Hold a pinion on the lower end of a gearbox's output shaft: the pinion has a 25 mm bore with 0.5 mm chamfers and a root diameter of 46 mm, and the shaft ends 2.5 mm inside its lower face with an M8 thread. The teeth push along the axis with up to 2.5 kN at motor peak, in either direction. Only 8 mm is free between the pinion's face and the floor it travels over, the screw's head included, and 300 are used a year in dusty halls.

Eight millimetres of height rules out a cap screw's head, which takes 8 by itself. So the washer is countersunk for an M8 screw, with an 18 mm mouth that lets the head sit flush. At 5 mm thick it leaves 3 mm above the floor.

Its outside is 36 mm, which bears on the pinion's face well inside the tooth roots. Over the ring from 26 to 36 mm, 2.5 kN makes less than 6 MPa, so plain C45 is enough. A pilot of 24.7 mm, 1.5 high, enters the pinion's bore and centres the washer. It stops 1 mm short of the shaft's end, so the washer always presses on the pinion and never bottoms on the shaft.

It is countersunk and parted off the bar, then turned round for the pilot, and blackened.

The part in build123d (millimetres):

```python
"""End washer. Bears on the pinion at z = 0; countersunk for ISO 10642 M8."""

import math
from build123d import *

CLEARANCE = {3: 3.4, 4: 4.5, 5: 5.5, 6: 6.6, 8: 9}
LEAD_IN = 0.5
SHAFT_D = 25
WASHER_D, WASHER_T, WASHER_PILOT_L, WASHER_SINK_D = 36, 5, 1.5, 18


def chamfered(corners):
    """A closed (diameter, z) outline; a third number at a corner chamfers it by that much."""
    points = []
    for k, (d, z, *size) in enumerate(corners):
        if not size:
            points.append((d, z))
            continue
        for other in (corners[k - 1], corners[(k + 1) % len(corners)]):
            share = size[0] / math.hypot((other[0] - d) / 2, other[1] - z)
            points.append((d + (other[0] - d) * share, z + (other[1] - z) * share))
    return points


def half_section(corners):
    """The sketch of a turned piece, to be revolved about z."""
    with BuildSketch(Plane.XZ) as section:
        with BuildLine():
            Polyline(*[(d / 2, z) for d, z in chamfered(corners)], close=True)
        make_face()
    return section.sketch


END_WASHER = [
    (CLEARANCE[8], -WASHER_T, (WASHER_SINK_D - CLEARANCE[8]) / 2), (WASHER_D, -WASHER_T, 1), (WASHER_D, 0, 0.3), (SHAFT_D - 0.3, 0),
    (SHAFT_D - 0.3, WASHER_PILOT_L, LEAD_IN), (CLEARANCE[8], WASHER_PILOT_L)]

with BuildPart() as washer:
    revolve(half_section(END_WASHER), Axis.Z)

result = washer.part
```
